- Hangs a wheel gearbox from its steering ring and closes the gearbox's top. Origin: steering axis, at the joint with the housing; z up.
- Housing below: M6 threads at (±57.5, 41.5) and (±57.5, 75), M4 at (±26, 9.5), 6 mm dowels at (±57.5, 60). A keyhole land on it, 2.5 high, plugs the gear chamber: R45.9 about (0, 53), R14.9 about the axis, R9.1 between them. Spares must interchange.
- Ring gear above, at z 22: Ø130 bore, ten M4 screws on Ø140 over 268° about −y, 5 mm dowel at (71, 0). It covers the front housing screws.
- Fixed above, while this piece turns: an inner ring, Ø86 to Ø120, from z 24, and the steering pinion from z 27.5, between 78 and 126 from the axis. The breather must pass under the pinion.
- Gear inside at (0, 53): Ø90.3, z 3.5 to 13.5. Its nut and shaft end, Ø21, reach z 17.
- On the axis: a Ø19.7 pinion, and a 25 × 37 × 7 bearing from z 17.5 in a flange with a Ø44 pilot and four M4 on Ø54.
- Oil stands at z 7.5 and needs filling and venting.
- Load: 3,000 N, 189 N·m tilt, 144 N·m steering.
- Must turn within Ø250; keep it light.
- 400 a year.

This piece is a structural flange and a gearbox lid in one, so it is sand-cast in ductile iron and machined everywhere but in one pocket. At 400 a year a pattern pays against milling such a shape from solid.

A Ø155 × 22 band sits under the ring gear, with a 1.5 mm spigot to centre it. An ear reaches back to y = 105 over the large gear. The chamber below is a keyhole 15 mm deep, with 0.8 mm round that gear. A Ø26 pocket goes on to 19 mm for the nut.

The M6 heads seat at z = 13, so they lie below the ring gear. One dowel fits a round hole. The other lies in a slot pointing at the first, which lets any carrier fit any housing.

A curved pocket round the −y side, 21 mm wide with a 6 mm floor, takes out weight. It stays as cast, with 2° of draft. The fill hole's lower edge is at z = 7.5, so it also sets the oil level, and a breather hole stands on the ear.

The two flange screw holes at y = 19.1 lie over the chamber, whose roof is 8.5 mm thick. With 10 mm of thread they would run 12 mm down and break through it, and splashed oil would creep out along the screws. So all four holes are blind: 5.5 mm of thread, cut with a bottoming tap, over a core hole whose point ends 7.5 mm down. That leaves 1 mm of roof.

The flange's designer is asked for M4 × 10 screws in place of M4 × 12. Through the 5 mm flange they reach 5 mm into the thread, 1.25 diameters, which is enough in ductile iron. An M4 × 12 would reach 7 mm and jam before it clamps.

CAD program (CadQuery, mm):

```python
"""Carrier. Cast, and machined everywhere but in its pocket."""

from math import cos, radians, sin, sqrt
import cadquery as cq

SLIP = 0.02
PILOT = 0.03
LEAD = 0.5  # lead-in chamfer
EDGE = 0.4  # break of the cut edges that a hand meets
PITCH = {3: 0.5, 4: 0.7, 5: 0.8, 6: 1.0, 10: 1.5}
FINE = 1  # pitch of the fill plug
CLEAR = {4: 4.5, 5: 5.5, 6: 6.6}
COUNTERBORE = {4: 8, 5: 9.5, 6: 11}
TAP_RUN = 3  # pitches of core hole under a thread
BAND_D, BAND_Z, BAND_H, EAR_H = 155, 158, 22, 20
HOUSING_W, HOUSING_FRONT, HOUSING_BACK = 130, 33, 83
EAR_Y = 105
EAR_BLEND = 9
CHAMBER_R, CHAMBER_NOSE, CHAMBER_BLEND, CHAMBER_H = 46, 15, 9, 15  # gear chamber
TONGUE_SCREWS, TONGUE_SEAT = [(s * 26, 9.5) for s in (-1, 1)], 15.5  # draw the housing's thin front up to the carrier
LAND_H = 2.5
NUT_POCKET_D, NUT_POCKET_H = 26, 19
SPIGOT_D, SPIGOT_H = 130, 1.5  # centres the ring gear
POCKET_R, POCKET_W, POCKET_FLOOR, POCKET_ARC, POCKET_DRAFT, CAST_FILLET = 47, 21, 6, (175, 190), 2, 4  # lightening
CASE_X, CASE_SCREW_Y, CASE_DOWEL_Y, CASE_SEAT, CASE_DOWEL = 57.5, (41.5, 75), 60, 13, 6
CASE_SCREWS = [(s * CASE_X, y) for s in (-1, 1) for y in CASE_SCREW_Y]
CASE_DOWELS = [(s * CASE_X, CASE_DOWEL_Y) for s in (-1, 1)]
DOWEL_DEPTH = 8.5
DOWEL_SLOT, SLOT_VENT = (CASE_DOWEL + 1, CASE_DOWEL + SLIP), 5  # the first dowel locates the carrier; the second lies in a slot that points at the first
OIL_PLUG = 8
OIL_SPOT_D = 13
LEVEL_PLUG, LEVEL_CORE = (36, 96, 11), 20  # in the back of the carrier's ear
VENT_XY = (0, 91)
OFFSET = 53
NOSE_BEARING = (10, 19, 5)
INPUT_Z = BAND_Z + LAND_H - NOSE_BEARING[2]
INPUT_COLLAR = 17.5
INPUT_HUB_Z = INPUT_Z + INPUT_COLLAR
INPUT_SEAT = 2.5
INPUT_BEARING_Z = INPUT_HUB_Z + INPUT_SEAT
LEDGE_D = 34
FLANGE_BODY = 44
FLANGE_PCD = 54
RING_SCREW, RING_PCD = 4, 140  # class 12.9, as near the inner ring as a driver can come
RING_SCREW_ARC = 268  # about the front: its ends lie between the gear chamber and the carrier's screws
RING_SCREW_ANGLES = [-90 + RING_SCREW_ARC * (k / 9 - 0.5) for k in range(10)]
RING_DOWEL, RING_PIN_R = 5, 71  # the dowel stands on this radius, clear of the ring gear's rim under the teeth


def polar(r, angle):
    return r * cos(radians(angle)), r * sin(radians(angle))


def circle_of(pcd, count, start=0):
    return [polar(pcd / 2, start + 360 * k / count) for k in range(count)]


RING_DOWEL_XY = (RING_PIN_R, 0)
RING_SCREWS = [polar(RING_PCD / 2, a) for a in RING_SCREW_ANGLES]
FLANGE_SCREWS = circle_of(FLANGE_PCD, 4, 45)
RING_THREAD = 10
FLANGE_THREAD, FLANGE_RUN = 5.5, 2  # for M4x10 and a bottoming tap: two of these holes end 1 over the gear chamber
OIL_THREAD = 10


def level(z):
    """A workplane at height z."""
    return cq.Workplane("XY", origin=(0, 0, z))


def turned(path):
    """A solid turned from a contour (diameter, z) that rises along z."""
    points = [(0, path[0][1]), *[(d / 2, z) for d, z in path], (0, path[-1][1])]
    return cq.Workplane("XZ").polyline(points).close().revolve(360, (0, 0, 0), (0, 1, 0))


def tapped(d, depth, run=TAP_RUN):
    """A blind tapped hole down from z = 0: the thread at its major diameter, and the core hole under it."""
    pitch = PITCH[d]
    core, floor = d - pitch, depth + run * pitch
    return turned([(0.2, -floor - 0.18 * core), (core, -floor), (core, -depth), (d, -depth), (d, 0)]).val()


def reamed(d, depth):
    """A blind dowel hole down from z = 0, with the pilot hole under it."""
    return turned([(0.2, -depth - 1 - 0.18 * d), (d - 0.2, -depth - 1), (d - 0.2, -depth), (d, -depth), (d, 0)]).val()


def gear_chamber():
    """Keyhole round the driven gear and the input pinion."""
    nose = cq.Workplane("XY").circle(CHAMBER_NOSE).extrude(CHAMBER_H)
    y = (CHAMBER_NOSE**2 - CHAMBER_R**2 + OFFSET**2) / (2 * OFFSET)
    corners = cq.selectors.BoxSelector((-CHAMBER_NOSE, y - 0.5, 1), (CHAMBER_NOSE, y + 0.5, CHAMBER_H - 1))
    return (
        nose.union(cq.Workplane("XY").center(0, OFFSET).circle(CHAMBER_R).extrude(CHAMBER_H))
        .edges(corners)
        .fillet(CHAMBER_BLEND)
    )


def carrier_plate():
    x = HOUSING_W / 2
    block = (
        cq.Workplane("XY")
        .moveTo(-x, HOUSING_BACK)
        .lineTo(-x, HOUSING_FRONT)
        .lineTo(x, HOUSING_FRONT)
        .lineTo(x, HOUSING_BACK)
        .threePointArc((0, EAR_Y), (-x, HOUSING_BACK))
        .close()
        .extrude(EAR_H)
    )
    y = sqrt(BAND_D**2 - HOUSING_W**2) / 2
    corners = cq.selectors.BoxSelector((-x - 1, y - 0.5, 1), (x + 1, y + 0.5, EAR_H - 1))
    return (
        cq.Workplane("XY")
        .circle(BAND_D / 2)
        .extrude(EAR_H)
        .union(block)
        .edges(corners)
        .fillet(EAR_BLEND)
        .faces("<Z or >Z")
        .edges()
        .chamfer(EDGE)
    )


def lightening_pocket(top):
    """Left as cast, with draft and a round floor edge."""
    start, end = POCKET_ARC[0], sum(POCKET_ARC)
    middle = (start + end) / 2
    inner, outer = POCKET_R - POCKET_W / 2, POCKET_R + POCKET_W / 2
    return (
        level(POCKET_FLOOR)
        .moveTo(*polar(outer, start))
        .threePointArc(polar(outer, middle), polar(outer, end))
        .tangentArcPoint(polar(inner, end), relative=False)
        .threePointArc(polar(inner, middle), polar(inner, start))
        .tangentArcPoint(polar(outer, start), relative=False)
        .close()
        .extrude(top - POCKET_FLOOR, taper=-POCKET_DRAFT)
        .faces("<Z")
        .edges()
        .fillet(CAST_FILLET)
    )


top = BAND_H + SPIGOT_H
LEDGE = INPUT_BEARING_Z - BAND_Z
CARRIER_BORE = [
    (LEDGE_D, CHAMBER_H - 0.5),
    (LEDGE_D, LEDGE),
    (FLANGE_BODY, LEDGE),
    (FLANGE_BODY, top - LEAD),
    (FLANGE_BODY + 2 * LEAD, top),
]

band = level(EAR_H - EDGE).circle(BAND_D / 2).extrude(BAND_H - EAR_H + EDGE).faces(">Z").edges().chamfer(EDGE)
spigot = level(BAND_H).circle((SPIGOT_D - PILOT) / 2).extrude(SPIGOT_H).faces(">Z").edges().chamfer(LEAD)

carrier = (
    carrier_plate()
    .union(band)
    .union(spigot)
    .cut(gear_chamber())
    .cut(cq.Workplane("XY").center(0, OFFSET).circle(NUT_POCKET_D / 2).extrude(NUT_POCKET_H))
    .cut(turned(CARRIER_BORE))
    .cut(lightening_pocket(top))
)

# Screws, dowels and vent
carrier = (
    carrier.copyWorkplane(level(top))
    .pushPoints(CASE_SCREWS)
    .cboreHole(CLEAR[6], COUNTERBORE[6], top - CASE_SEAT)
    .pushPoints(TONGUE_SCREWS)
    .cboreHole(CLEAR[4], COUNTERBORE[4], top - TONGUE_SEAT)
    .pushPoints([CASE_DOWELS[0]])
    .hole(CASE_DOWEL)
    .cut(cq.Workplane("XY").center(*CASE_DOWELS[1]).slot2D(*DOWEL_SLOT).extrude(DOWEL_DEPTH))
    .pushPoints([CASE_DOWELS[1]])
    .hole(SLOT_VENT)
    .pushPoints([VENT_XY])
    .hole(OIL_PLUG)
)

# Level plug
level_face = cq.Workplane("ZX", origin=LEVEL_PLUG)
carrier = (
    carrier.copyWorkplane(level_face)
    .pushPoints([(0, 0)])
    .cboreHole(OIL_PLUG - FINE, OIL_PLUG, OIL_THREAD, LEVEL_CORE)
    .cut(level_face.circle(OIL_SPOT_D / 2).extrude(OIL_SPOT_D))
)

# Ring gear and flange
ring_hole = tapped(RING_SCREW, RING_THREAD)
ring_dowel_hole = reamed(RING_DOWEL, DOWEL_DEPTH)
flange_hole = tapped(4, FLANGE_THREAD, run=FLANGE_RUN)
carrier = (
    carrier.copyWorkplane(level(BAND_H))
    .pushPoints(RING_SCREWS)
    .cutEach(lambda loc: ring_hole.moved(loc), True)
    .pushPoints([RING_DOWEL_XY])
    .cutEach(lambda loc: ring_dowel_hole.moved(loc), True)
    .copyWorkplane(level(top))
    .pushPoints(FLANGE_SCREWS)
    .cutEach(lambda loc: flange_hole.moved(loc), True)
)

result = carrier
```
